- The one rod on which both legs of a walking toy swing, 7° each way at 1.1 Hz.
- Datum: the toy's middle, along the rod.
- Gearbox: plastic seats of 3.97 mm bore, from 6.2 to 12.1 on the right and from 6.2 to 10.9 on the left. The rod goes in from the left and must stop in place.
- Beside the rod, inside the gearbox, is a screw tube of up to 3.7 mm radius round a hole of up to 2.5 mm radius, its centre 5.8 mm away. Above the rod turns a gear of 9.5 mm radius, its centre 12 mm away.
- Legs: bores of 4.1 to 4.4 mm from 12.3 outward, blind at 34.
- Loads on a foot, 30 mm off the middle and 102 mm below: 90 N downward, and 90 N sideways as the goal.
- Greased at assembly; 100,000 a year.

The screw tube leaves a radius of 2.1 mm, which is room for a 4 mm rod. That is too weak sideways, so the rod is 4.6 mm and the tube gives way. The rest of the strength comes from the steel: 23MnB4, headed from wire and hardened to 36 HRC.

Pulled downward, 90 N acts 19.1 mm outside the left seat. That is 1,719 N mm over 9.56 mm³, or 180 MPa, which is easy. Sideways at the floor the lever is 102 mm. There 60 N would already give a 4 mm rod, with its 6.28 mm³, 974 MPa, about the steel's limit. At 4.6 mm the 90 N goal is met: 9,180 N mm over 9.56 mm³ is 961 MPa, which the steel just bears. A 5 mm rod would rub on the gear. This one clears it by 0.2 mm, of which the play of gear and crankshaft can take 0.12 mm.

The gearbox's designer is asked for seats of 4.57 mm bore, and to cut the screw tube back by 0.4 mm all along the rod. That leaves 0.8 mm of the tube's wall and a gap of 0.2 mm. The legs' designer is asked for bores of 4.7 to 5.0 mm. The bosses round seats and bores grow by the same 0.6 mm, to keep their walls. Only toward the screw hole does the right seat's wall shrink, from 1.3 to 1.0 mm. Until gearbox and legs are changed, the 4.6 mm rod fits neither.

The rod is 62 mm long and ends 3 mm short of the blind bores, so nearly 19 mm of it stands in each leg. A 6.6 mm collar from 10.9 to 12.1 stops it against the left seat and stays 0.2 mm clear of the leg. Chamfers of 0.7 mm at both ends lead it into seats and legs.

CAD program (FreeCAD, mm):

```python
"""Hip rod."""

import FreeCAD as App
import Part
from FreeCAD import Vector

HIP_ROD_D = 4.6  # 4 would yield at 60 N sideways on a foot, 5 would rub on the gear
HIP_ROD_L = 62
ROD_POINT = 0.7
ROD_SEAT_X = (6.2, 12.1)  # the hip rod's seats in the case
HIP_COLLAR = (HIP_ROD_D + 2, ROD_SEAT_X[1] - 1.2, ROD_SEAT_X[1])


diameter = HIP_ROD_D
length = HIP_ROD_L
collar = HIP_COLLAR
point = ROD_POINT

# Where plastic is pressed on, a straight knurl is rolled in; it is drawn plain
pin = Part.makeCylinder(diameter / 2, length, Vector(0, 0, -length / 2))
pin = pin.makeChamfer(point, [e for e in pin.Edges if isinstance(e.Curve, Part.Circle)])
collar_d, start, end = collar
pin = pin.fuse(Part.makeCylinder(collar_d / 2, end - start, Vector(0, 0, start))).removeSplitter()

result = pin
Part.show(result)
```
